- Keeps a robot's cable bundle off the spinning parts of a hollow elbow drive. This piece itself stands still.
- Datum: the shoulder that its lower end rests on, heights upward.
- Lower end: pressed into a seat of 19.92 mm bore, 10 mm deep.
- Spinning bore round it: 21 mm from 11.5 to 65 mm height, then 34 mm up to 111.5 mm, at up to 3,200 rpm. No contact is allowed.
- Upper end: must stand clear of the spinning hub and take a nylon bush, 26 mm outside, with a 19.88 mm bore, 3 mm deep, pushed on by hand.
- Contents: wires and air hoses, 13 mm across as a bundle, twisting ±150°. They may fill at most half of the bore's area.
- Indoors; the wires inside are greased.
- 4,000 pieces a year.

Two diameters squeeze the wall. Outside, the tube has to clear a 21 mm spinning bore. Inside, a 13 mm bundle that fills at most half the area needs at least 13 / √0.5 = 18.4 mm.

The tube is 19.96 mm outside and 19 mm inside. That leaves 0.52 mm of air all round, and the bundle fills (13 / 19)² = 47 %. A 1 mm wall would leave 17.96 mm inside and fill 52 %, over the limit. The wall is therefore 0.48 mm, in stainless steel 304, which stays stiff that thin and needs no coating.

It is sawn from drawn tube and ground centreless on the outside, because the press fit is only 0.04 mm. Both ends are deburred inside and out, so that no saw burr cuts the twisting wires. At 112 mm long, its end stands 0.5 mm above the spinning hub, so the bush can go on from above. The bush reaches 2.5 mm down into the hub's 34 mm bore, with 4 mm of air all round. There are no holes or shoulders; the seat alone locates the tube, and the upper end stands free.

CAD program (FreeCAD, mm):

```python
"""Guide tube."""

import FreeCAD as App
import Part
from FreeCAD import Vector

PLAY = 0.04
TUBE_D = 20
TUBE_WALL = 0.5
TUBE_L = 112


def disc(d, z0, z1):
    """Cylinder from z0 to z1."""
    return Part.makeCylinder(d / 2, abs(z1 - z0), Vector(0, 0, min(z0, z1)))


tube = disc(TUBE_D - PLAY, 0, TUBE_L)
tube = tube.cut(disc(TUBE_D - 2 * TUBE_WALL, 0, TUBE_L))

result = tube
Part.show(result)
```
